A small conductor has to tie a sensor's circuit board to its brass body, so that motor-drive noise can drain away. Take the body's ledge as zero, with the board on the positive side.

The board lies from 2.4 to 3.2 mm and has a 0.6 mm soldering hole 6.2 mm from the sensor's axis. A plastic flange is clamped on the ledge from the negative side. It has a radial slot 1.2 mm wide that leaves 0.25 mm of height over the ledge. The ledge is flat from 9.6 to 10.8 mm from the axis. Contact with the brass must be made by that clamping alone, since nobody can reach in afterwards. It sees -40 to 100 °C and hardly any current. We need 20,000 a year.

The clamped flange can make the contact if the conductor is a little too thick for its slot. I use 0.4 mm copper wire, which the 0.25 mm space flattens by 0.15 mm. Copper is soft enough to yield there, and it solders well. Tin plating protects the contact and helps the soldering.

The wire has one bend. The first leg runs 4.1 mm from 0.8 mm beyond the board, through the 0.6 mm hole, to the ledge. The second runs 4.2 mm outward and ends 10.4 mm from the axis, so it crosses most of the ledge and stops short of the outer wall. The bend radius is 0.8 mm, twice the wire's diameter. The blank is about 8 mm long and is cut, bent once and tinned.

The part in OpenSCAD (millimetres):

```openscad
// Case lead. Ties the body to the board's noise capacitor; the crimp pinches its end between flange and ledge.
// The origin is the centre of the wire's end beyond the board, 6.2 mm from the sensor's axis. +Z points from the ledge
// to the board, +X points outward, and the ledge lies at Z = -4.0.

$fn = 96;

LIP_T = 0.8;
FLANGE_T = 2.4;
SEAT_Z = 11;
DOG_D = 20.8;
CELL_LIFT = 0.2;
BASE_T = 2.6;
DIAPHRAGM_T = 0.38;
GAP = 0.015;
LEAD_D = 0.4;
STANDOFF = 1.4;
CASE_CIRCLE = 12.4;
CASE_BEND_R = 0.8;
PINCH = 0.15;
LIP_AT = 18.2;
FLANGE_Z = LIP_AT + LIP_T;
SKIRT_Z = FLANGE_Z + FLANGE_T;
TAIL_PROUD = 0.8;
SEAT_AT = LIP_AT + SEAT_Z;
DIAPHRAGM_AT = SEAT_AT - CELL_LIFT - DIAPHRAGM_T;
BASE_AT = DIAPHRAGM_AT - GAP - BASE_T;
BOARD_AT = BASE_AT - STANDOFF;
TAILS_AT = BOARD_AT + TAIL_PROUD;
CASE_RISE = TAILS_AT - SKIRT_Z + (LEAD_D - PINCH) / 2;
CASE_REACH = (DOG_D - CASE_CIRCLE) / 2;

eps = 0.005;

module lead() {
    // upright leg
    translate([0, 0, -CASE_RISE + CASE_BEND_R - eps])
        cylinder(d = LEAD_D, h = CASE_RISE - CASE_BEND_R + eps);

    // bend
    translate([CASE_BEND_R, 0, -CASE_RISE + CASE_BEND_R])
        rotate([90, 0, 0])
            rotate([0, 0, 180])
                rotate_extrude(angle = 90)
                    translate([CASE_BEND_R, 0])
                        circle(d = LEAD_D);

    // leg out to the crimp
    translate([CASE_BEND_R - eps, 0, -CASE_RISE])
        rotate([0, 90, 0])
            cylinder(d = LEAD_D, h = CASE_REACH - CASE_BEND_R + eps);
}

lead();
```
